Between two conveyor sections there is a 30 mm long end piece, and the pallet's side guide must not stop there. Design the short guide that fills this place, 2,000 a year.

Heights are from the belt's top face, widths from the belt's centre line. The seat is flat, 30 mm long and 6.2 mm below the belt. It has two M2.5 threads, 18 mm apart and 18.95 mm from the centre line, 7.5 mm deep. Stock M2.5 × 8 socket screws are to be used; their heads are 4.5 mm wide.

A pallet's edge runs 15 mm from the centre line and needs 0.6 mm of play. The guides before and after are 7 mm high. Neighbours butt against both ends of the seat. The guide only continues the line and sees brief rubbing, in a dry hall.

This is a small block with thin walls and two screws, so it is moulded in PA6-GF30: the glass makes it stiff and keeps it from creeping under the screw heads. Glass fibres also wear what slides on them, which is acceptable here because the rubbing is brief.

It is 29 mm long, which leaves 0.5 mm to the neighbour at each end. Its inner face stands 15.6 mm from the belt's centre line at the foot, and its top is 7 mm above the belt, in line with the guides before and after.

The block is 6.7 mm wide, with the screws on its middle line. It is therefore the same either way round. It can still be fitted on the wrong side: the belt's other side has the same threads, for a low guide that the pallets pass over, and there this block would stop them. It goes only on the side of the pallet's outer edge.

It stands 13.2 mm high, but the screws are only 8 mm long. Their heads go down 11.5 mm into the block and clamp its last 1.7 mm, so 6.3 mm of screw enters the metal. The head holes leave about 0.7 mm of wall at the top, the weakest place, and acceptable because the guide takes only brief rubbing.

Between the screws it is cored from below to a 2 mm roof.

The model, in CadQuery:

```python
"""High return cheek."""

import math
import cadquery as cq

PALLET_W = 240
PALLET_PLAY = 1.2
TRACK = PALLET_W - 30           # belt centres of one lane
PLATE_TOP = -6.2
HIGH_TOP = 7
HIGH_IN = (PALLET_W + PALLET_PLAY - TRACK) / 2       # guides the pallet's side
MOULD_DRAFT = 1
RETURN_CHEEK_L = 29
RETURN_SCREW_PITCH = 18
RETURN_SCREW_Y = 18.95
RETURN_SCREW_SEAT = -4.5
SIDES = (1, -1)


def tan(degrees):
    return math.tan(math.radians(degrees))


top = HIGH_TOP

height, inner, outer = top - PLATE_TOP, HIGH_IN, 2 * RETURN_SCREW_Y - HIGH_IN
deep = top - RETURN_SCREW_SEAT
middle = (0, (inner + outer) / 2, PLATE_TOP)
screws = [(side * RETURN_SCREW_PITCH / 2, RETURN_SCREW_Y) for side in SIDES]

outline = cq.Sketch().rect(RETURN_CHEEK_L, outer - inner).vertices().fillet(0.8).reset()
piece = cq.Workplane("XY", origin=middle).placeSketch(outline).extrude(height, taper=0.6)

pocket = cq.Sketch().rect(RETURN_SCREW_PITCH - 8.5, 3).vertices().fillet(1).reset()
core = (
    cq.Workplane("XY", origin=middle)
    .placeSketch(pocket)
    .extrude(height - 2, taper=MOULD_DRAFT)    # cored out
)

cone = cq.Solid.makeCone(2.35, 2.35 + deep * tan(0.6), deep)
wells = (
    cq.Workplane("XY", origin=(0, 0, RETURN_SCREW_SEAT))
    .pushPoints(screws)
    .eachpoint(lambda loc: cone.moved(loc))
)
holes = (
    cq.Workplane("XY", origin=(0, 0, PLATE_TOP))
    .pushPoints(screws)
    .circle(1.4)
    .extrude(height)
)

result = piece.cut(core).cut(wells).cut(holes)
```
